This cover is the show face of a toy car's track pod, and should look like running gear. It fixes to a 5.6 mm post between two sprockets, which takes a 2.3 mm tapping screw; the post's end is the datum. The sprockets turn 41.1 mm to each side, with 62 mm flanges whose faces stand at 1.7 mm. Each has a 7.9 mm well down to -4.6, with a screw head up to -2.7, and its free end needs steadying there.

The track's ribs reach the floor at 33.7 mm from the sprockets' axes, and the cover must stay off it. Outward there is room up to 12 mm. A child pushes the face with 50 N, and a finger hooked under the long edge pulls outward with 67 N. Dust and grit get everywhere. 200,000 a year.

A stiff shell held at one point is what the post allows, so the cover is a single ABS moulding with 1.5 mm walls, 139 x 56.8 mm. Its ends have a 28.4 mm radius, 5.3 mm inside the ribs' tips.

A sleeve slides 3 mm over the post, and the screw sits in a well above it. Two 7.6 mm spigots enter the sprockets' wells. They steady the sprockets, stop the cover from turning, and end 1.2 mm short of the screw heads.

The rim runs 0.8 mm above the flanges. When a finger pulls one long edge, the cover tips until the other edge lands there, and the screw then holds about twice the pull, 134 N. A cross of 1.2 mm ribs ties the sleeve to the rim for this case, which is still to be tested.

Dummy wheels, dampers and a raised middle give the face its look. The hollow behind follows them, so the walls stay even.

The part in CadQuery (millimetres):

```python
"""Outer cover. z points outward and counts from the car's middle: the post's end, the brief's datum, lies at z = 69."""

import math
import cadquery as cq

WALL = 1.5
DRAFT, FINE_DRAFT = 1.0, 0.6
PLAY = 0.15  # between moulded pieces that stand still
SCREW_HOLE = 2.6
WELL = 4.9
ARM_MODULE = 0.6
CENTRE_TEETH, IDLER_TEETH, HUB_TEETH = 14, 22, 36
HUB_SHIFT = -0.5
INNER_IDLER = ARM_MODULE * (CENTRE_TEETH + IDLER_TEETH) / 2
OUTER_IDLER = INNER_IDLER + ARM_MODULE * IDLER_TEETH
AXLE = OUTER_IDLER + ARM_MODULE * ((IDLER_TEETH + HUB_TEETH) / 2 + HUB_SHIFT)
STEADY, STEADY_AT = 7.6, 67.5  # the cover's spigot in the flange
POST, POST_END = 5.6, 69
COVER_AT, COVER_SKIRT, COVER_FLOOR, COVER_TOP = 71.5, 73.8, 76.1, 80.8
COVER_R, CREST_R, FLOOR_R = 28.4, 22.8, 18
DUMMY_R, DUMMY_DISH = 13.8, 10
LOZENGE = [(30, 5.4), (20, 8.4), (10, 11.6), (0, 12.8)]
OVAL = (16.4, 8.5)
DAMPER_X, DAMPER_Y, DAMPER_R = 21.5, 11.6, 2.7
CHEVRONS = (19.5, 23.5)
COVER_RIB, SLEEVE_AT = 1.2, POST_END - 3
S = "smooth"  # an outline passes through such a point without a corner


def lean(height, angle=DRAFT):
    return abs(height) * math.tan(math.radians(angle))


def rectangle(x0, x1, y0, y1):
    return [(x0, y0), (x1, y0), (x1, y1), (x0, y1)]


def outline(points, z, grow=0.0):
    """A counter-clockwise plan at the height z, moved outward by grow."""
    flat, spots = [cq.Vector(p[0], p[1], z) for p in points], []
    for a, b, c in zip(flat[-1:] + flat, flat, flat[1:] + flat[:1]):
        m, n = ((q - p).normalized().cross(cq.Vector(0, 0, 1)) for p, q in ((a, b), (b, c)))
        spots.append(b + (m + n) * (grow / max(1 + m.dot(n), 0.4)))
    corners, edges = [k for k, p in enumerate(points) if len(p) == 2], []
    for i, j in zip(corners, corners[1:] + [corners[0] + len(points)]):
        run = [spots[k % len(spots)] for k in range(i, j + 1)]
        edges.append(cq.Edge.makeLine(*run) if len(run) == 2 else cq.Edge.makeSpline(run))
    return cq.Wire.assembleEdges(edges)


def block(points, z0, z1, draft=DRAFT):
    """A plan drawn from z0 to z1; it narrows toward z1 by the draft."""
    return cq.Solid.makeLoft([outline(points, z0), outline(points, z1, -lean(z1 - z0, draft))], True)


def fin(points, x0, x1, draft=DRAFT):
    """A side view (y, z) drawn from x0 to x1; both sides lean in as they rise from z = 0."""
    sides = [
        cq.Wire.makePolygon([cq.Vector(x + way * z * lean(1, draft), y, z) for y, z in points], close=True)
        for x, way in ((x0, 1), (x1, -1))
    ]
    return cq.Solid.makeLoft(sides, True)


def pair(shape):
    """A feature of the left side, with its mirror image."""
    return cq.Workplane().newObject([shape, shape.mirror("YZ")])


def post(d, z0, z1, draft=FINE_DRAFT):
    """A round boss or hole, d across at z0, that narrows toward z1 by the draft."""
    base, direction = cq.Vector(0, 0, z0), cq.Vector(0, 0, z1 - z0)
    if not draft:
        return cq.Solid.makeCylinder(d / 2, abs(z1 - z0), base, direction)
    tip = d / 2 - lean(z1 - z0, draft)
    return cq.Solid.makeCone(d / 2, tip, abs(z1 - z0), base, direction)


def turned(points):
    """A section of (radius, z) points revolved about z."""
    section = outline(points, 0).rotate(cq.Vector(0, 0, 0), cq.Vector(1, 0, 0), 90)
    return cq.Solid.revolve(cq.Face.makeFromWires(section), 360, cq.Vector(0, 0, 0), cq.Vector(0, 0, 1))


def at_drums(shape):
    """A feature at both ends of a pod, x pointing away from the pivot."""
    return cq.Workplane().newObject([
        shape.moved(cq.Location((AXLE, 0, 0))),
        shape.moved(cq.Location((-AXLE, 0, 0), (0, 0, 1), 180)),
    ])


def slot_body(levels):
    """A solid through slots round both axles, each given by its z and radius."""
    wires = [
        cq.Workplane(origin=(0, 0, z))
        .moveTo(AXLE, -r)
        .threePointArc((AXLE + r, 0), (AXLE, r))
        .lineTo(-AXLE, r)
        .threePointArc((-AXLE - r, 0), (-AXLE, -r))
        .close()
        .val()
        for z, r in levels
    ]
    return cq.Solid.makeLoft(wires, True)


def lozenge(inset):
    """The swelling between the dummy wheels."""
    half = [*[(-x, y) for x, y in LOZENGE[:-1]], *LOZENGE[::-1]]
    smooth = lambda side: [side[0], *[(*p, S) for p in side[1:-1]], side[-1]]
    plan = smooth([(x, -y) for x, y in half]) + smooth(half[::-1])
    plan = [(math.copysign(abs(p[0]) + 1.5 + inset * 2, p[0]), *p[1:]) if len(p) == 2 else p for p in plan]
    levels = [(COVER_FLOOR - 1, 0), (COVER_FLOOR + 1.6, -0.5), (COVER_TOP - 1.1, -1.4), (COVER_TOP - 0.1, -3)]
    return cq.Solid.makeLoft([outline(plan, z - inset, grow - 0.7 * inset) for z, grow in levels])


def oval_dish(grow):
    """The dish in the lozenge, with a low dome in it."""
    rim = lambda a, b, z: cq.Workplane(origin=(0, 0, z)).ellipse(a, b).val()
    (a, b), floor = OVAL, COVER_TOP - 2.2 - grow
    dish = cq.Solid.makeLoft([
        rim(a - 1.9 + grow * 0.7, b - 1.9 + grow * 0.7, floor),
        rim(a + 0.8 + grow * 1.4, b + 0.8 + grow * 1.4, COVER_TOP + 1),
    ], True)
    dome = cq.Solid.makeLoft([rim(a - 1.9, b - 1.9, floor - 0.2), rim(a - 6, b - 3.4, floor + 1.2), rim(3.8, 3.2, floor + 1.9)])
    return cq.Workplane(obj=dish).cut(dome)


def cover_room(wall):
    # The hollow behind the cover, which follows its relief
    back, top = COVER_FLOOR - wall, COVER_TOP - wall
    wheel = turned([(0, back - 1), (DUMMY_R - wall + 0.1, back - 1), (DUMMY_R - wall - 0.5, top - 1.1),
                    (DUMMY_DISH + wall / 3, top - 0.7), (DUMMY_DISH - 2 + wall * 0.7, top - 2), (4.6, top - 0.5, S), (0, top + 0.1)])
    room = (
        cq.Workplane(obj=slot_body([(COVER_AT - 1, COVER_R - wall + 0.05), (COVER_SKIRT - 0.3 * wall, COVER_R - wall - 0.1), (top - 0.7, CREST_R)]))
        .cut(slot_body([(back, FLOOR_R + 0.4 * wall), (top - 0.5, CREST_R - 0.5)]))
        .union(cq.Workplane(obj=lozenge(wall)).cut(oval_dish(wall)))
        .union(at_drums(wheel))
    )
    for y in (-DAMPER_Y, DAMPER_Y):
        under_damper = rectangle(DAMPER_X + 1.4 + wall / 2, DAMPER_X + 10 - wall / 2, y - DAMPER_R + wall, y + DAMPER_R - wall)
        room = room.union(pair(block(under_damper, back - 0.5, back + 1.8, draft=8)))
    return room


def cover_ribs():
    # A cross that ties the sleeve to the rim and to both spigots
    half, spigot = COVER_RIB / 2, STEADY / 2 - 0.6
    plans = [rectangle(-half, half, -COVER_R, COVER_R)]
    plans += [rectangle(*sorted((s * x0, s * x1)), -half, half) for x0, x1 in ((POST / 2, AXLE - spigot), (AXLE + spigot, AXLE + COVER_R)) for s in (-1, 1)]
    return cq.Workplane().newObject([block(plan, COVER_TOP, COVER_AT + 0.3, draft=FINE_DRAFT) for plan in plans])


top = COVER_TOP
cover = (
    cq.Workplane(obj=slot_body([(COVER_AT, COVER_R), (COVER_SKIRT, COVER_R - 0.1), (top, CREST_R)]))
    .cut(slot_body([(COVER_FLOOR, FLOOR_R), (top + 0.5, CREST_R - 0.4)]))
)

# Relief: two dummy wheels, a lozenge and four dampers
wheel = turned([(0, COVER_FLOOR - 1), (DUMMY_R + 0.1, COVER_FLOOR - 1), (DUMMY_R - 0.6, top - 2, S), (DUMMY_R - 2, top - 0.3, S),
                (DUMMY_DISH, top), (DUMMY_DISH - 1.4, top - 2), (4.8, top - 0.5, S), (0, top + 0.1)])
cover = cover.union(lozenge(0)).union(at_drums(wheel)).cut(oval_dish(0))

coils = [(0, 0), (1.6, 0.2), (DAMPER_R, 1.4), (DAMPER_R, 4.2)]
for k in range(3):
    coils += [(DAMPER_R - 0.6, 4.7 + 2.2 * k), (DAMPER_R, 5.3 + 2.2 * k), (DAMPER_R, 6.3 + 2.2 * k)]
section = outline([(x, r) for r, x in [*coils, (1.7, 11.4), (1.7, 15), (0, 15)]], 0)
damper = cq.Solid.revolve(cq.Face.makeFromWires(section), 180, cq.Vector(0, 0, 0), cq.Vector(1, 0, 0))
for s in (-1, 1):
    cover = cover.union(pair(damper.moved(cq.Location((DAMPER_X, s * DAMPER_Y, COVER_FLOOR - 0.2)))))

for x, size in zip(CHEVRONS, (2.2, 1.6)):
    chevron = [(x - 0.5, -size), (x + 0.6, -size), (x + 1.6, 0), (x + 0.6, size), (x - 0.5, size), (x + 0.4, 0)]
    cover = cover.cut(pair(block(chevron, top - 0.5, top + 1, draft=-3)))

seam = fin([(FLOOR_R + 0.1, COVER_FLOOR + 0.6), (FLOOR_R + 0.8, COVER_FLOOR + 0.4), (CREST_R - 0.9, top - 0.6), (CREST_R - 1.5, top)], -0.5, 0.5, 0)
cover = cover.cut(cq.Workplane().newObject(
    [seam.moved(cq.Location((x, 0, 0), (0, 0, 1), turn)) for x in (-AXLE, AXLE) for turn in (0, 180)]
))
for y in (0.8 - OVAL[1], OVAL[1] - 0.8):
    cover = cover.cut(block(rectangle(-0.3, 0.3, y - 1.2, y + 1.2), top - 1.2, top + 1, draft=-3))

cover = cover.cut(cover_room(WALL).cut(cover_ribs(), clean=False))

# Spigots that steady the sprockets, and the sleeve that sits on the lid's post
r = STEADY / 2
spigot = turned([(r - 1.2, top - 1), (r - 1.1, STEADY_AT), (r - 0.4, STEADY_AT), (r, STEADY_AT + 0.4), (r + 0.12, top - 1)])
gusset = [(-COVER_R + 4, 0.5), (-POST / 2 - 1, SLEEVE_AT + 0.3 - COVER_AT), (POST / 2 + 1, SLEEVE_AT + 0.3 - COVER_AT), (COVER_R - 4, 0.5)]
bore, lead = POST + PLAY + 0.1, 0.3
cover = (
    cover.union(at_drums(spigot))
    .union(post(POST + 3.2, top - 1.6, SLEEVE_AT))
    .union(fin(gusset, -0.5, 0.5, -FINE_DRAFT).moved(cq.Location((0, 0, COVER_AT))))
    .cut(post(bore, SLEEVE_AT, POST_END))
    .cut(post(bore + 2 * lead, SLEEVE_AT, SLEEVE_AT + lead + 0.1, 45))
    .cut(post(WELL, POST_END + WALL, top, -FINE_DRAFT))
    .cut(post(SCREW_HOLE, POST_END - 1, top, 0))
)

result = cover
```
